Rain running off the flat roof of an outdoor electrical cabinet must not get behind the top edge of its door, and this piece, fixed on the roof, has to hold it back and cover that edge. Taking the roof's top and the cabinet's front plane as datums, the cabinet is 813 mm wide and the door 826; the door's top edge stands 24 mm above the roof, its face lies 9 mm ahead of the front plane, and its folded edge reaches 10 mm behind it. The door swings on an upright axis and must pass freely, other fittings on the roof begin 113 mm behind the front, and 2,000 pieces are needed a year.

The hood has to reach over the door and come down behind it, so its section is a Z: a brow, a riser and a foot. Two bends in 2 mm galvanised sheet make it, cut by laser, with no tool to pay for.

The brow's underside is 26 mm above the roof, 2 mm over the door's edge. It ends 12 mm ahead of the front plane, so drops fall 3 mm clear of the door's face. The riser's face stands 12 mm behind the plane, 2 mm clear of the door's folded edge. At 834 mm the hood is 4 mm wider than the door at each end.

The foot runs 38 mm back over the roof and is only 811 mm wide. It therefore lies wholly on the 813 mm roof and can be welded all round, which closes the way for water underneath. The roof's water stops at the riser and leaves over the cabinet's sides and back; only rain that falls on the brow drips off in front. Beside the box, the undersides of the riser's ends slope.

CAD program (CadQuery, mm):

```python
"""Drip hood, lying on its back: X across, Y up from the roof's top, Z forward from the cabinet's front plane.

Sizes named _Y count backward from that plane.
"""

import cadquery as cq

SHEET = 2
BOX_W = 813
BOX_D = 267
HOOD_W, HOOD_H, HOOD_FOOT = 834, 28, 38
HOOD_FRONT_Y, HOOD_RISER_Y, HOOD_EAR = -12, 12, (6, 12)  # the ears' undersides slope up beside the box

top, foot = HOOD_H - SHEET, (BOX_W - SHEET) / 2
section = [
    (top, -HOOD_FRONT_Y),
    (top, -HOOD_RISER_Y),
    (0, -HOOD_RISER_Y),
    (0, -HOOD_RISER_Y - HOOD_FOOT),
    (SHEET, -HOOD_RISER_Y - HOOD_FOOT),
    (SHEET, -HOOD_RISER_Y - SHEET),
    (HOOD_H, -HOOD_RISER_Y - SHEET),
    (HOOD_H, -HOOD_FRONT_Y),
]
inner = cq.selectors.NearestToPointSelector((0, *section[1])) + cq.selectors.NearestToPointSelector((0, *section[5]))
outer = cq.selectors.NearestToPointSelector((0, *section[2])) + cq.selectors.NearestToPointSelector((0, *section[6]))

hood = (
    cq.Workplane("YZ")
    .polyline(section)
    .close()
    .extrude(HOOD_W / 2, both=True)
    .edges(inner)
    .fillet(SHEET)
    .edges(outer)
    .fillet(2 * SHEET)
)

# the foot is narrower than the box, the riser wider than the door
notch = (
    cq.Workplane("XY")
    .polyline([(foot, 0), (HOOD_W / 2, 0), (HOOD_W / 2, HOOD_EAR[1]), (foot, HOOD_EAR[0])])
    .close()
    .extrude(BOX_D, both=True)
)

result = hood.cut(notch).cut(notch.mirror("YZ"))
```
